This piece is the floor of a hanging wooden nest box, and the foot it stands on when placed on a table.

Datum: centre of the house body on the floor's top face; x to the right, y to the back.

- Two softwood gables, 6 mm thick and 108 wide with upright grain, stand centred on y = ±54. Their width changes by up to 1.1 % with the weather.
- Nest space above: x ±48, y ±51. A closed side annex covers x 54 to 73, y ±34. Both must drain.
- Eaves reach x = -73 and x = 98, roof ends y = ±72.5, and a perch y = -79. The floor should extend past all of them to take knocks.
- An 18 mm square block stands centred on x = 89, y = -29.
- Largest size 210 x 200 mm.
- Load: 50 N downward while the house hangs from its roof.
- It comes off once a year with household tools.
- Outdoors all year; 3,000 a year.

A wide, thin floor that lives in the rain has to stay flat, so it is 6 mm exterior plywood, sawn to 185 x 175 mm and drilled. It runs from x = -75 to 110 and from y = -98 to 77, past every eave and the perch.

Four countersunk holes at x = ±25, y = ±54 take 2 mm screws from below into the gables. There is no glue, so the floor comes off. A central pull of 50 N puts 12.5 N on each screw.

The gables swell: 25 mm x 1.1 % = 0.27 mm at each screw. The holes are 2.6 mm, which gives 0.3 mm a side, so the gables can move without splitting.

Four 6.5 mm drains sit near the corners of the nest space at x = ±38, y = ±40. A fifth at x = 63.5 empties the annex. The outside is painted and the nest side stays bare.

The part in OpenSCAD (millimetres):

```openscad
// Base. Here z = 0 is the underside; the top face, the brief's datum, lies at z = 6.

$fn = 96;
eps = 0.01;

BOARD = 6;
BASE_W = 185;
BASE_D = 175;
BASE_X = 17.5;
BASE_Y = -10.5;
BODY_W = 108;
BODY_D = 114;
AIR_D = 6.5;
DRAIN_X = 38;
DRAIN_Y = 40;
ANNEX_W = 25;
SINK = 4;
// the base is not glued: it unscrews, and its wide holes let the gables swell
BASE_SCREW_X = 25;
BASE_CLEAR = 2.6;
GABLE_Y = (BODY_D - BOARD) / 2;
DRAINS = [
    for (i = [-1, 1], j = [-1, 1]) [i * DRAIN_X, j * DRAIN_Y],
    [(BODY_W + ANNEX_W - BOARD) / 2, 0]  // under the annex
];

// Screw hole through the board, with a 90 degree countersink in the underside
module screw_hole() {
    translate([0, 0, -eps])
        cylinder(d = BASE_CLEAR, h = BOARD + 2 * eps);
    translate([0, 0, -eps])
        cylinder(r1 = SINK / 2 + eps, r2 = 0, h = SINK / 2 + eps);
}

module base() {
    difference() {
        translate([BASE_X - BASE_W / 2, BASE_Y - BASE_D / 2, 0])
            cube([BASE_W, BASE_D, BOARD]);

        for (p = DRAINS)
            translate([p[0], p[1], -eps])
                cylinder(d = AIR_D, h = BOARD + 2 * eps);

        for (x = [-BASE_SCREW_X, BASE_SCREW_X], y = [-GABLE_Y, GABLE_Y])
            translate([x, y, 0])
                screw_hole();
    }
}

base();
```
